- Two per robot, 400 a year. Each holds down the spring of a driven wheel's swinging arm and limits how far that wheel can rise.
- Datum: the top of a 4 mm steel chassis plate. The rod stands upright on it over a 5.5 hole and is held from below.
- The arm's tail has a slot 10 wide and 15 long round the rod. With the wheel on a flat floor the tail's top is 33 above the plate.
- A coil spring, 18 inside and 22 outside, stands on the tail. It must be 88 long in that position.
- The tail must be stopped after rising 17 at the rod.
- Pull along the rod: 88 N from the spring, or about 150 N in all if half the robot's weight lands on one wheel.
- Dry indoor use, with the arm sliding past at every bump.

One turned piece can guide the spring, seat it and stop the arm, so I make all three diameters on one bar of 303 stainless, which needs no plating where the arm rubs.

The lower part is 9 in diameter and passes the 10 mm slot. At 50 above the plate, 33 plus the 17 of travel, it steps up to 13. That can't enter the slot, so the step is the stop. The same 13 runs up inside the spring's 18 bore and keeps the coil from bowing far.

The head's underside is at 33 + 88 = 121, which sets the spring's length without adjustment. At 26 across it covers the 22 coil, and it is 5 thick.

The foot is tapped M5, 14 deep. Around the thread 44 mm² remain, so 150 N makes only 3.4 MPa.

The model, in build123d:

```python
"""Spring rod. Stands on the chassis. Its head seats the spring; its step ends the wheel's rise."""

from build123d import *

PITCH = {3: 0.5, 4: 0.7, 5: 0.8, 6: 1, 8: 1.25}
TAP_DRILL = {3: 2.5, 4: 3.3, 5: 4.2, 6: 5, 8: 6.8}
LEAD_IN = 0.5
CHASSIS_Z = 70
CHASSIS_T = 4
CHASSIS_TOP = CHASSIS_Z + CHASSIS_T
TAIL_Z = (95, 107)
SPRING = {"wire": 2, "outer": 22, "active_coils": 17, "free_length": 145, "fitted_length": 88}
ROD_D, ROD_STOP_Z, ROD_HEAD, ROD_TAP = (9, 13), 124, (26, 5), 14
DOWN = (Align.CENTER, Align.CENTER, Align.MAX)


def bores(places, d, depth):
    with Locations(*places):
        Cylinder(d / 2, depth, align=DOWN, mode=Mode.SUBTRACT)


def tapped(places, d, depth):
    """Blind threads, drilled three pitches deeper."""
    bores(places, d, depth)
    bores(places, TAP_DRILL[d], depth + 3 * PITCH[d])


def turned(*corners):
    """Revolves corners (diameter, z, and a chamfer if there is one) about z."""
    with BuildSketch(Plane.XZ) as half:
        Polygon(*[(d / 2, z) for d, z, *_ in corners], align=None)
        for d, z, *edge in corners:
            if edge:
                chamfer(half.vertices().sort_by_distance((d / 2, z))[0], edge[0])
    revolve(half.sketch, Axis.Z)


stop, head = ROD_STOP_Z - CHASSIS_TOP, TAIL_Z[1] + SPRING["fitted_length"] - CHASSIS_TOP
with BuildPart() as rod:
    turned((0, 0), (ROD_D[0], 0), (ROD_D[0], stop), (ROD_D[1], stop), (ROD_D[1], head), (ROD_HEAD[0], head), (ROD_HEAD[0], head + ROD_HEAD[1], LEAD_IN), (0, head + ROD_HEAD[1]))
    tapped([Rot(180, 0, 0)], 5, ROD_TAP)

result = rod.part
```
